Four sensors and a lamp look forward out of a mower's pod through this dark front plate, which also holds their circuit board.

Datum: centre of the view, x across, y up, z forward, front surface at z=0, mm.
- Pod recess, at its floor: half width 69.5 at y=-18 and 65.5 at y=16.5, corner radii 4.5 and 9. Its lower wall is a ramp that falls forward at 46°. Adhesive foam, 1 thick, joins the plate's back to the recess floor.
- The floor behind is open over 120×26.
- Board: front at z=-12, holes for 2.9 mm screws at x=0 and x=51, y=0.
- Modules on the board, ending 0.4 to 1.5 behind z=0: receiver 7×7 at (-53,-2); camera Ø10.6 at (-36,1); distance sensor 14.4×8.4 at (-18,0); lamp Ø9.6 at (18,0); light sensor Ø10.6 at (36,1).
- Sun, rain and hose spray; nothing may shade the lamp's beam.

I choose a 2 mm plate in polycarbonate: a dark surface facing the sun gets hot, and PC keeps its shape. It must be a UV-stabilised grade, since plain PC turns brittle in the sun. The outline is 0.3 mm smaller than the recess's floor all round; below the plate the ramp leaves more, 1.3 mm at the back edge and 3.4 mm at the front.

The apertures follow the modules closely, with 0.2 to 0.5 mm per side, so the foam behind can seal against each one. The lamp's hole is a cone that opens from about 10.5 to 13.3 mm, which keeps the edge out of the beam.

Two Ø6 bosses reach back to the board and take its screws. Both screws lie at the centre and to one side, so the other end of the board would be free; a Ø3 post at (-46,-8) bears on it there. Bosses, post and openings all point along z, and a plain two-part mould with an edge gate makes the piece.

The model, in CadQuery:

```python
"""Pod face. The black plate with five apertures; its z points forward, and the sensor board is screwed behind it."""

import math
import cadquery as cq

DRAFT = 1
LEAST_DRAFT = 0.6
BIG, SMALL = 3.9, 2.9  # thread-forming screws
PILOT = {BIG: 3.1, SMALL: 2.3}
BOSS = {BIG: 8, SMALL: 6}
FACE_Y = -322
EYE_Z = 245
MOUTH = [(-350, 74, 66, 195, 262.5, 12), (FACE_Y + 3, 69.5, 65.5, 227, 261.5, 9)]  # like FACE_Y and EYE_Z in the mower's axes, y rearward and z up from the ground: y, half width low and high, bottom, top, radius
EYES = dict(receiver=-53, camera=-36, ranger=-18, lamp=18, light=36)
EYE_BOARD_Y = FACE_Y + 12
EYE_SCREWS = (0, 51)
EYE_PEG = (-46, -8)


def tan(degrees):
    return math.tan(math.radians(degrees))


def post(x, y, root, end, d, draft=DRAFT):
    """A round boss or pin of diameter d at z = end, which widens toward z = root."""
    length = root - end
    cone = cq.Solid.makeCone(d / 2, d / 2 + length * tan(draft), length, cq.Vector(x, y, end), cq.Vector(0, 0, 1))
    return cq.Workplane(obj=cone)


def hole(x, y, mouth, floor, d, lead=0.5):
    """A cored hole with a lead-in at its mouth; it has draft beyond its first 5 mm."""
    depth, r = floor - mouth, d / 2
    points = [
        (0, -0.2),
        (r + lead, -0.2),
        (r + lead, 0),
        (r, lead),
        (r, 5),
        (r - (depth - 5) * tan(LEAST_DRAFT), depth),
        (0, depth),
    ]
    return cq.Workplane("XZ", origin=(x, y, mouth)).polyline(points).close().revolve(360, (0, 0, 0), (0, 1, 0))


def window(x, y, width, height):
    """A rectangular aperture with rounded corners."""
    return cq.Workplane("XY", origin=(x, y, 0)).rect(width, height).extrude(-2).edges("|Z").fillet(1)


back = FACE_Y - EYE_BOARD_Y
_, low, high, bottom, top, r = MOUTH[1]
bottom, top = bottom - EYE_Z, top - EYE_Z

face = (
    cq.Workplane("XY")
    .polyline([(low, bottom), (high, top), (-high, top), (-low, bottom)])
    .close()
    .offset2D(-0.3, "intersection")
    .extrude(-2)
)
face = face.edges("|Z").edges("<Y").fillet(r / 2 - 0.3)
face = face.edges("|Z").edges(">Y").fillet(r - 0.3)

face = (
    face.cut(window(EYES["receiver"], -2, 8, 8))
    .cut(window(EYES["ranger"], 0, 15, 9))
    .cut(cq.Workplane("XY").pushPoints([(EYES["camera"], 1), (EYES["light"], 1)]).circle(5.5).extrude(-2))
    .cut(post(EYES["lamp"], 0, 0.1, -2.1, 10.4, 35))
)

for x in EYE_SCREWS:
    face = face.union(post(x, 0, -1, back, BOSS[SMALL]))
face = face.union(post(*EYE_PEG, -1, back, 3))
for x in EYE_SCREWS:
    face = face.cut(hole(x, 0, back, -2, PILOT[SMALL]))

result = face
```
